Turning a steering horn with up to 2.94 N m, while the horn pushes back sideways with 147 N at the top, is the job of this last gear and shaft of a servo made 5,000 times a year. On its axis, in mm above the servo's base, it runs in bearings of 5 bore (z=9.5–12.5) and 6 bore (21.6–25.1), seals on a 0.6 O-ring in a 7.0 gland at 25.6, and carries a horn with 25 teeth, 5.9 over tips and 5.4 at roots, from 26.2 to at most 34, held by an M3 screw; an 11-tooth pinion, module 0.5, shifted +0.4, drives it 3:1 at 11.0 centres, z=15.2–19.5. From below comes a sensor key for a 3.2×1.8 socket, 0.3 off centre, up to z=11.6; stop faces 1.2 beside the axis, 5.8 to 8.0 out, z=12.5–14.9, must limit it to ±90°, and wheels of 16 and 15 diameter pass 11.0 away at z=12.7–13.5 and 19.5–21.3.

Spline, stop, socket and gear blank in one piece would take many cuts from bar. Metal injection moulding forms them together. The teeth are then hobbed, the thread tapped, the steel case-hardened and the journals ground; nickel covers the spline.

The wheel has 33 teeth shifted by −0.4 modules, which keeps the centres at 11.0 mm, and a 4.0 mm face. It is hollow below a 1.6 mm web, so the moulding has no thick lump.

The stop lug is 2.4 mm wide, twice the stop faces' offset, and reaches 7.2 mm out. It runs up to the web, which backs it.

Shoulders of 5.6 and 6.6 mm diameter locate the bearings and still clear the passing wheels by 0.2 mm. Journals 0.015 mm under the bores let both bearings slide off.

The spline's root, drilled for M3, is the shaft's weakest section: 2.94 N m on 5.4 mm outside and 3.0 mm inside gives 105 MPa in shear, and the horn's 147 N, 4.6 mm above the spline's foot, adds 48 MPa in bending. The teeth are stressed far more: 2.94 N m at 8.25 mm radius is 356 N, which puts about 530 MPa in bending on the root of a single tooth of 4.0 mm face. Soft steel would yield there; the case-hardened teeth bear it.

CAD program (CadQuery, mm):

```python
"""Output gear. Built at its height in the servo."""

import math
import cadquery as cq

LEAD_IN = 0.3
DECK_Z = 12.5  # top of the lower bearing, where the shaft's shoulder rests


class Gear:
    def __init__(self, module, teeth, shift, backlash=0.01, pressure_angle=20):
        self.module = module
        self.teeth = teeth
        self.shift = shift
        self.backlash = backlash
        self.pressure_angle = pressure_angle

    @property
    def pitch_d(self):
        return self.module * self.teeth

    @property
    def tip_d(self):
        return self.pitch_d + 2 * self.module * (1 + self.shift)

    @property
    def root_d(self):
        return self.pitch_d - 2 * self.module * (1.25 - self.shift)


SHIFT = 0.4
FINAL_WHEEL = Gear(0.5, 33, -SHIFT)
GEAR_BREAK = 0.1

SPLINE_TEETH, SPLINE_ROOT_D, SPLINE_CREST, SPLINE_FOOT = 25, 5.4, 0.15, 0.46  # Futaba 25-tooth horn spline, 5.9 over the tips
SPLINE_D, SPLINE_Z, SPLINE_TOP, SPLINE_BREAK = 5.9, 26.2, 30.8, 0.35
HORN_SCREW_D, HORN_TAP_D, HORN_THREAD, HORN_DRILLED = 3.0, 2.5, 6.0, 8.0  # M3 horn screw
CORE_D, CORE_Z, DRAFT = 2.0, 17.0, 1  # the shaft is cored on below the thread
RIM_BORE, WEB_T = 12.2, 1.6  # hollow under the final wheel
LOWER_BEARING_BORE = 5
UPPER_BEARING_BORE, UPPER_BEARING_Z = 6, 21.6  # ISO 618/6: an open 686, narrower than the shielded one
JOURNAL_PLAY = 0.015
SHAFT_Z, LOWER_SHOULDER_D, UPPER_SHOULDER_D = 9.8, 5.6, 6.6
FINAL_Z, FINAL_FACE = 15.2, 4.0
STOP_R = 7.2
STOP_W = 2.4
STOP_Z = 12.8
KEY_L, KEY_W, KEY_H, KEY_OFF = 3.2, 1.8, 2.0, 0.3  # socket for the sensor coupler, off centre so that it fits one way
LOWER_JOURNAL_D, UPPER_JOURNAL_D = LOWER_BEARING_BORE - JOURNAL_PLAY, UPPER_BEARING_BORE - JOURNAL_PLAY


def level(z):
    return cq.Workplane("XY", origin=(0, 0, z))


def circle(r, turn):
    return (r * math.cos(turn), r * math.sin(turn))


def tooth_outline(sketch, gear, tip_d):
    """Involute teeth, the first of them on +X; tip_d replaces the gear's own tip diameter."""
    angle = math.radians(gear.pressure_angle)
    base, root, tip = gear.pitch_d / 2 * math.cos(angle), gear.root_d / 2, tip_d / 2
    thickness = gear.module * (math.pi / 2 + 2 * gear.shift * math.tan(angle)) - gear.backlash
    half, pitch = (base + tip) / 2, 2 * math.pi / gear.teeth

    def flank(r, middle, side):
        roll = math.acos(min(base / r, 1))
        turn = middle + side * (thickness / gear.pitch_d + math.tan(angle) - angle - math.tan(roll) + roll)
        return circle(r, turn)

    sketch = sketch.moveTo(*flank(root, 0, -1))
    for middle in (k * pitch for k in range(gear.teeth)):
        sketch = (
            sketch.lineTo(*flank(base, middle, -1))
            .threePointArc(flank(half, middle, -1), flank(tip, middle, -1))
            .threePointArc(circle(tip, middle), flank(tip, middle, 1))
            .threePointArc(flank(half, middle, 1), flank(base, middle, 1))
            .lineTo(*flank(root, middle, 1))
            .threePointArc(circle(root, middle + pitch / 2), flank(root, middle + pitch, -1))
        )
    return sketch.close()


def output_profile():
    """Radius and height above the base, from the shaft's lower end to the top of the spline."""
    lower, upper, spline = LOWER_JOURNAL_D / 2, UPPER_JOURNAL_D / 2, SPLINE_D / 2
    web, top, lean = FINAL_Z + FINAL_FACE - WEB_T, FINAL_Z + FINAL_FACE, math.tan(math.radians(DRAFT))
    return [
        (lower - LEAD_IN, SHAFT_Z), (lower, SHAFT_Z + LEAD_IN), (lower, DECK_Z),
        (LOWER_SHOULDER_D / 2, DECK_Z), (LOWER_SHOULDER_D / 2 + lean * (web - LEAD_IN - DECK_Z), web - LEAD_IN),
        (LOWER_SHOULDER_D / 2 + 2 * LEAD_IN, web), (RIM_BORE / 2, web), (RIM_BORE / 2, FINAL_Z),
        (FINAL_WHEEL.tip_d / 2, FINAL_Z), (FINAL_WHEEL.tip_d / 2, top), (UPPER_SHOULDER_D / 2, top), (UPPER_SHOULDER_D / 2, UPPER_BEARING_Z),
        (upper, UPPER_BEARING_Z), (upper, SPLINE_Z - LEAD_IN), (spline, SPLINE_Z),
        (spline, SPLINE_TOP - SPLINE_BREAK), (spline - SPLINE_BREAK, SPLINE_TOP),
    ]


def tooth_gaps(gear):
    sketch = level(FINAL_Z).circle(gear.tip_d / 2 + 1)
    return tooth_outline(sketch, gear, gear.tip_d + 0.1).extrude(FINAL_FACE)


def spline_gaps():
    """Between straight-flanked serrations."""
    foot = math.sqrt(SPLINE_ROOT_D ** 2 - SPLINE_FOOT ** 2) / 2
    rise = (SPLINE_D / 2 - foot) * SPLINE_FOOT / (SPLINE_FOOT - SPLINE_CREST)
    root, pitch = SPLINE_ROOT_D / 2, 2 * math.pi / SPLINE_TEETH
    half = math.atan2(SPLINE_FOOT / 2, foot)
    gaps = level(SPLINE_Z).circle(SPLINE_D / 2 + 1).moveTo(*circle(root, -half))
    for middle in (k * pitch for k in range(SPLINE_TEETH)):
        gaps = (
            gaps.lineTo(*circle(foot + rise, middle))
            .lineTo(*circle(root, middle + half))
            .threePointArc(circle(root, middle + pitch / 2), circle(root, middle + pitch - half))
        )
    return gaps.close().extrude(SPLINE_TOP - SPLINE_Z)


def output_blank(profile):
    """What the mould forms: shaft, web and rim, the stop lug, the key's socket and the spline."""
    core_top = CORE_D / 2 + math.tan(math.radians(DRAFT / 2)) * (SPLINE_TOP - CORE_Z)
    blank = (
        cq.Workplane("XZ")
        .polyline([(0, SHAFT_Z), *profile, (core_top, SPLINE_TOP), (CORE_D / 2, CORE_Z), (0, CORE_Z)])
        .close()
        .revolve(360, (0, 0, 0), (0, 1, 0))
    )

    lug_l, lug_x = STOP_R - CORE_D, (STOP_R + CORE_D) / 2
    narrowing = 2 * (FINAL_Z - STOP_Z) * math.tan(math.radians(DRAFT / 2))
    lug = (
        level(FINAL_Z)
        .center(lug_x, 0)
        .rect(lug_l, STOP_W)
        .workplane(offset=STOP_Z - FINAL_Z)
        .rect(lug_l - narrowing, STOP_W - narrowing)
        .loft()
    )
    blank = blank.union(lug)
    blank = blank.union(level(FINAL_Z).center(lug_x, 0).rect(lug_l, STOP_W).extrude(FINAL_FACE - WEB_T))

    blank = blank.cut(level(SHAFT_Z).center(KEY_OFF, 0).slot2D(KEY_L, KEY_W).extrude(KEY_H))
    socket = blank.faces("<Z").val().innerWires()[0]
    blank = blank.newObject(socket.Edges()).chamfer(GEAR_BREAK)
    return blank.cut(spline_gaps())


gear = (
    output_blank(output_profile())
    .cut(tooth_gaps(FINAL_WHEEL))
    .faces(">Z")
    .workplane(origin=(0, 0, SPLINE_TOP))
    .cskHole(HORN_SCREW_D, HORN_SCREW_D + 0.4, 90, depth=HORN_THREAD)
    .faces(">Z")
    .workplane(origin=(0, 0, SPLINE_TOP))
    .hole(HORN_TAP_D, HORN_DRILLED)
)

result = gear
```
